Two M4 wing bolts are tightened from below into lock nuts inside a closed wing, where no spanner reaches. Something must keep each pair of nuts from turning.

- The nuts stand 62 mm apart, midway between two ribs whose inner faces are 94 mm apart.
- Each nut is 7 mm across flats. Its hexagon is 3.2 mm high and its full height 5 mm.
- The nuts sit on washers, 12 mm across and 1 mm thick, on a beam 16 mm wide.
- Tightening puts up to 0.5 N·m on each nut.
- Seen from above, a spar tube passes 10 mm from the line of the nuts. The wing's roof is 9 mm above the washers at its lowest.
- It is never reached again once the wing is closed.
- 60 a year.

One strip for both nuts turns the torque into small forces: 0.5 N·m over the 62 mm between them is 8 N. Separate blocks would each have to hold 0.5 N·m by their own glue.

I laser-cut it from 3 mm birch plywood, which holds nearly the full 3.2 mm of the hexagon and leaves the nut's locking collar free above. The hexagonal holes are 7.2 mm across flats, so the nuts drop in and can turn only slightly. They have 4.4 mm of wood beside their flats. Each nut is glued in by its flats, with the thread and the collar kept clean. Loose, it could rise 4 mm under the roof, so a bolt pushed up from below could lift it out of the 3 mm strip, and nobody could put it back.

The strip is 93.8 mm long and fits between the ribs with 0.1 mm at each end for glue. Its width of 16 mm matches the beam and, seen from above, clears the spar tube by 2 mm. It rests on the washers, so the bolts' clamping force does not pass through it. A slot, 40 × 8 mm, is cut in the middle.

CAD program (build123d, mm):

```python
"""Nut keeper."""

from build123d import *

CUT = Mode.SUBTRACT
STARBOARD, PORT = SIDES = (-1, 1)
PLAY = 0.2  # of the strip between the ribs, and of a nut in its hole
PLY = 3
NUTS = {2: (4, 1.6, 2.2), 3: (5.5, 2.4, 4), 4: (7, 3.2, 5), 5: (8, 4.7, 6.2)}  # across flats, height to ISO 4032, height with a nylon insert
BOLT_X = 31
ROOT_RIB_X = 47
BEAM_WIDTH = 16

with BuildPart() as keeper:
    with BuildSketch():
        RectangleRounded(2 * ROOT_RIB_X - PLAY, BEAM_WIDTH, 1)
        with Locations(*[(side * BOLT_X, 0) for side in SIDES]):
            RegularPolygon((NUTS[4][0] + PLAY) / 2, 6, major_radius=False, mode=CUT)
        SlotOverall(40, 8, mode=CUT)
    extrude(amount=PLY)

result = keeper.part
```
